A gripper finger carries the user's jaw below and is driven from above. Datum: middle of the tip; X outward along the travel, Z up.
- Jaw: fits a width of 18 mm, with M8 screws along X at Z 8 and 25.
- Bearing: crossed rollers, 6 mm, on both sides at Z 48, centred at Y ±9.5. Relative to the finger their centres range from X -15.5 to 19.5.
- Drive: a lever 8 mm thick acts on a 6 x 16 pin at X -4.5, Z 64.35, and reaches up to 3.75 mm below it.
- Room: a base plate spans Z 54 to 59.5, with an opening from X -16 to 7 and 19 wide. At Z 41 to 54 the finger may reach from X -19 to 21.9. Above the plate it has a slot 20 wide, which ends at Z 72.
- Load: 297 N along X at Z 8, either way, without visible bending.
- Users will overtighten and knock it.
- 2,400 a year.

One piece of 16MnCr5 does both jobs: the slide is case hardened for the rollers, and the jaw threads stay soft so that they don't crack. It is profiled from flat bar, and raceways and pin hole are ground.

The leg is 14 x 18 mm. At the slide the moment is 297 x 34.5 = 10.2 N·m, which makes 17 MPa and bends the tip by less than 0.01 mm. The 14 mm also gives the M8 screws a long thread right through.

The slide runs from X -18 to 21, so every roller stays on it, and is 11 mm high. Its 90 degree grooves have cone-shaped mouths that lead the rollers in. Radii of 3.5 mm join leg, slide and lug.

The lug is 13 mm wide and slotted 8.4 mm for the lever, down to Z 58, which leaves more than 2 mm under it. The pin slips through one cheek and is pressed onto a shoulder in the other, so pressing can't bend the slot.

The model, in CadQuery:

```python
"""Finger."""

from math import sqrt
import cadquery as cq

ROLLER_Z = 48
PIVOT_Z = 87.5
LEAD_IN = 0.5
EDGE_BREAK = 0.3
PRESS = 0.02
FINGER_STROKE = 14
PISTON_STROKE = 13
PIVOT_X = 21.5
FINGER_ARM = PIVOT_X * FINGER_STROKE / PISTON_STROKE
FINGER_PIN_X = PIVOT_X - FINGER_STROKE / 2
FINGER_PIN_Z = PIVOT_Z - FINGER_ARM
PIN_D = 6
PIN_L = 16
PIN_SLIP, PIN_DRILL, KNOCK_OUT_D = 0.02, 5.8, 3
CLEVIS_W, CLEVIS_R = 8.4, 0.5
RAIL_Y = 10
FINGER_T, FINGER_W, CLOSED_GAP = 14, 18, 24
FINGER_X = (CLOSED_GAP + FINGER_T) / 2
JAW_THREAD, JAW_HOLE_AT, JAW_PITCH = 8, 8, 17  # M8 x 1.25 for the user's jaws
SLIDE_IN, SLIDE_OUT, SLIDE_FROM, SLIDE_TO, ROOT_R = 18, 21, 42.5, 53.5, 3.5
LUG_R, LUG_MOUTH, CLEVIS_FROM = 6.5, 1, 58
LUG_X, LUG_TOP = FINGER_PIN_X - FINGER_X, FINGER_PIN_Z + LUG_R
SLIDE_L, SLIDE_X = SLIDE_IN + SLIDE_OUT, (SLIDE_OUT - SLIDE_IN) / 2
ROLLER_D = 6
ROLLER_Y = (FINGER_W / 2 + RAIL_Y) / 2
ROLLER_PRELOAD = 0.002
VEE_DEPTH = ROLLER_D / sqrt(2) - (RAIL_Y - ROLLER_Y) - ROLLER_PRELOAD
RELIEF_W, RELIEF_DEPTH = 1, 4
MOUTH_DEPTH, MOUTH_OUT = VEE_DEPTH + LEAD_IN, 0.8  # a 90 degree cone, set so far beyond each end, leads the rollers in
SIDES = (1, -1)
ROWS = [(i, j) for i in SIDES for j in SIDES]  # right rear, right front, left rear, left front
JAW_HOLES = (JAW_HOLE_AT, JAW_HOLE_AT + JAW_PITCH)


def bore(at, *steps, mouth):
    """The room of a stepped hole along +Y. Each step is a diameter and the depth at which it ends."""
    outline, depth = [(0, 0), (steps[0][0] / 2 + mouth, 0)], mouth
    for d, to in steps:
        outline += [(d / 2, depth), (d / 2, to)]
        depth = to
    outline.append((0, depth))
    return cq.Workplane("XY", origin=at).polyline(outline).close().revolve(360, (0, 0), (0, 1))


def pin_seat(x, z, width, mouth):
    """The room of a clevis pin. It slips through the front cheek and is pressed onto a shoulder in the rear one, which lies on the anvil."""
    shoulder = (width + PIN_L) / 2
    return bore((x, -width / 2, z), (PIN_D + PIN_SLIP, width / 2), (PIN_D - PRESS, shoulder - LEAD_IN),
                (PIN_DRILL, shoulder), (KNOCK_OUT_D, width), mouth=mouth)


def raceway_mouth(x, y, z, end, way):
    """The room of the lead-in at one end of a raceway."""
    return (
        cq.Workplane("XY", origin=(x, y, z))
        .polyline([(0, 0), (end * MOUTH_DEPTH, 0), (0, way * MOUTH_DEPTH)])
        .close()
        .revolve(360, (0, 0), (0, 1))
    )


def raceway(y, z, way):
    """Section of a 90 degree groove with its grinding relief, sunk into the face at y."""
    half = [(0, VEE_DEPTH), (VEE_DEPTH - RELIEF_W / 2, RELIEF_W / 2), (RELIEF_DEPTH, RELIEF_W / 2)]
    return [(y + way * u, z - way * v) for u, v in half] + [(y + way * u, z + way * v) for u, v in half[::-1]]


def make_clevis():
    """The slot that takes a lever: a lead-in at the top of the lug, and a rounded floor."""
    half = [(CLEVIS_W / 2 + LUG_MOUTH, LUG_TOP), (CLEVIS_W / 2, LUG_TOP - LUG_MOUTH), (CLEVIS_W / 2, CLEVIS_FROM)]
    return (
        cq.Workplane("YZ")
        .workplane(offset=-SLIDE_L)
        .polyline(half + [(-y, z) for y, z in half[::-1]])
        .close()
        .extrude(2 * SLIDE_L)
        .edges("|X")
        .edges("<Z")
        .fillet(CLEVIS_R)
    )


def make_finger_blank():
    roots = cq.selectors.BoxSelector(
        (SLIDE_X - SLIDE_L / 2 + 1, -1, SLIDE_FROM - 1),
        (SLIDE_X + SLIDE_L / 2 - 1, 1, SLIDE_TO + 1),
    )
    return (
        cq.Workplane("XZ")
        .workplane(offset=-FINGER_W / 2)
        .moveTo(-FINGER_T / 2 + LEAD_IN, 0)
        .lineTo(FINGER_T / 2 - LEAD_IN, 0)
        .lineTo(FINGER_T / 2, LEAD_IN)
        .lineTo(FINGER_T / 2, SLIDE_FROM)
        .lineTo(SLIDE_OUT, SLIDE_FROM)
        .lineTo(SLIDE_OUT, SLIDE_TO)
        .lineTo(LUG_X + LUG_R, SLIDE_TO)
        .lineTo(LUG_X + LUG_R, FINGER_PIN_Z)
        .threePointArc((LUG_X, LUG_TOP), (LUG_X - LUG_R, FINGER_PIN_Z))
        .lineTo(LUG_X - LUG_R, SLIDE_TO)
        .lineTo(-SLIDE_IN, SLIDE_TO)
        .lineTo(-SLIDE_IN, SLIDE_FROM)
        .lineTo(-FINGER_T / 2, SLIDE_FROM)
        .lineTo(-FINGER_T / 2, LEAD_IN)
        .close()
        .extrude(FINGER_W)
        .edges(roots)
        .fillet(ROOT_R)
    )


finger = make_finger_blank().faces("|Y").edges().chamfer(EDGE_BREAK)
for j in SIDES:
    groove = (
        cq.Workplane("YZ")
        .workplane(offset=-SLIDE_L)
        .polyline(raceway(j * FINGER_W / 2, ROLLER_Z, -j))
        .close()
        .extrude(2 * SLIDE_L)
    )
    finger = finger.cut(groove)
finger = finger.cut(make_clevis())
jaw_holes = (
    cq.Workplane("YZ")
    .workplane(offset=-SLIDE_L)
    .pushPoints([(0, z) for z in JAW_HOLES])
    .circle(JAW_THREAD / 2)
    .extrude(2 * SLIDE_L)
)
finger = finger.cut(jaw_holes)
finger = finger.cut(pin_seat(LUG_X, FINGER_PIN_Z, FINGER_W, EDGE_BREAK))
for i, j in ROWS:
    finger = finger.cut(raceway_mouth(SLIDE_X + i * (SLIDE_L / 2 + MOUTH_OUT), j * FINGER_W / 2, ROLLER_Z, i, -j))

result = finger
```
